On the driven trolley of an overhead pallet carrier, a gearbox with a hollow shaft rides on the wheel's 25 mm shaft. An end screw pulls the hollow shaft toward the wheel bearing, and this part keeps the two apart.

Requirements, measured outward from the bearing's outer face:

- It bears on the inner ring of a 6205 bearing, 25 mm bore and 33.6 mm over the ring, and must touch nothing else of the bearing.
- The hollow shaft, 25 mm bore and 45 mm outside, begins at 77 mm.
- On the way it turns inside a 46 mm hole and a 50 mm hole in fixed parts.
- It carries the screw's clamping force, about 25 kN, while turning at 48 rpm.
- 120 are needed a year.

The length is given, 77 mm from ring to hollow shaft. What remains is the wall. An outside diameter of 32 mm stays within the 33.6 mm inner ring, so the spacer can't rub on the bearing's seal or outer ring. It also leaves 7 mm all round in the tighter hole.

The bore is 25.2 mm, so the sleeve slides over the shaft by hand and the clamping force goes through its end faces alone. With 0.5 mm chamfers these faces measure 216 mm², and 25 kN gives 116 MPa. C45 takes that without the ends settling, which would loosen the screw.

It is faced, drilled and bored from bright bar. The hole is long for its width, so it is made half from each end. Blackening is enough in a hall.

The part in build123d (millimetres):

```python
"""Gear spacer. Between the wheel bearing's inner ring and the gearbox's hollow shaft."""

from build123d import *

BEARING_BORE = 25
BEARING_W = 15
ABUTMENT_D = 32
LEAD_IN = 1
FLANGE_X = 40
MOUNT_X = -130
TORQUE_RIM = 2
UP, DOWN = (Align.CENTER, Align.CENTER, Align.MIN), (Align.CENTER, Align.CENTER, Align.MAX)
CUT = Mode.SUBTRACT


def holes(places, d, depth):
    """Holes that go down from the places."""
    with Locations(*places):
        Cylinder(d / 2, depth, align=DOWN, mode=CUT)


GEAR_SPACER_L = TORQUE_RIM - MOUNT_X - FLANGE_X - BEARING_W
d = ABUTMENT_D
bore = BEARING_BORE + 0.2
length = GEAR_SPACER_L

with BuildPart() as piece:
    Cylinder(d / 2, length, align=UP)
    holes([(0, 0, length)], bore, length)
    chamfer(piece.edges().filter_by(GeomType.CIRCLE), LEAD_IN / 2)

result = piece.part
```
